Two pins hold the plastic latch housing on the front end of each server rail, which makes 400,000 a year. Each passes through the housing's floor, 2.5 mm thick with a 4.7 mm hole for one pin and a slot as wide for the other, then a 1.2 mm bracket and a 1 mm slide member, both with 3.1 mm holes, the last countersunk to 4.3 mm on its far side, where a moving member passes as close as 0.3 mm. A push on the rail can load the housing with 200 N across the pins, and the plastic must be neither crushed nor left loose.

Riveting directly on plastic would squeeze it, so the pin has a shoulder. It is 4.5 mm in diameter and 2.5 mm long, the same as the floor's thickness, and it seats on the steel bracket. The setting force then goes into metal, while a 6.5 mm head, 1 mm thick, overlaps the hole's edge by 0.9 mm.

The 3 mm shank fills the two sheets, 2.2 mm together. Its tail is upset into the countersink and ends flush, because anything proud would soon meet the moving member. If one pin took all 200 N, the shear in the shank would be 200 / 7.07 = 28 MPa.

That allows soft C10C wire, which heads and upsets easily. The pin is cold headed and zinc plated before it is set.

The model, in FreeCAD:

```python
"""Housing pin."""

import FreeCAD as App
import Part
from FreeCAD import Vector

T = 1
SLIDE_T = 10
RIVET = 3
SINK = 4.3
PLATE_T = 1.2
BASE_TOP = SLIDE_T + PLATE_T
FLOOR_TOP = 13.7
HOUSING_PIN = (6.5, 1, 4.5, FLOOR_TOP - BASE_TOP, PLATE_T + T)


def sunk_end():
    return [(0, 0), (SINK / 2, 0), (RIVET / 2, (SINK - RIVET) / 2)]


def pin_head(head, head_h, shoulder, shoulder_h, grip, taper=0):
    z = grip + shoulder_h
    return [(RIVET / 2, grip), (shoulder / 2, grip), (shoulder / 2, z), (head / 2 - taper, z), (head / 2, z + head_h - 0.3),
            (head / 2 - 0.3, z + head_h), (0, z + head_h)]


profile = sunk_end() + pin_head(*HOUSING_PIN)

wire = Part.makePolygon([Vector(x, 0, z) for x, z in profile + profile[:1]])
result = Part.Face(wire).revolve(Vector(0, 0, 0), Vector(0, 0, 1), 360)
Part.show(result)
```
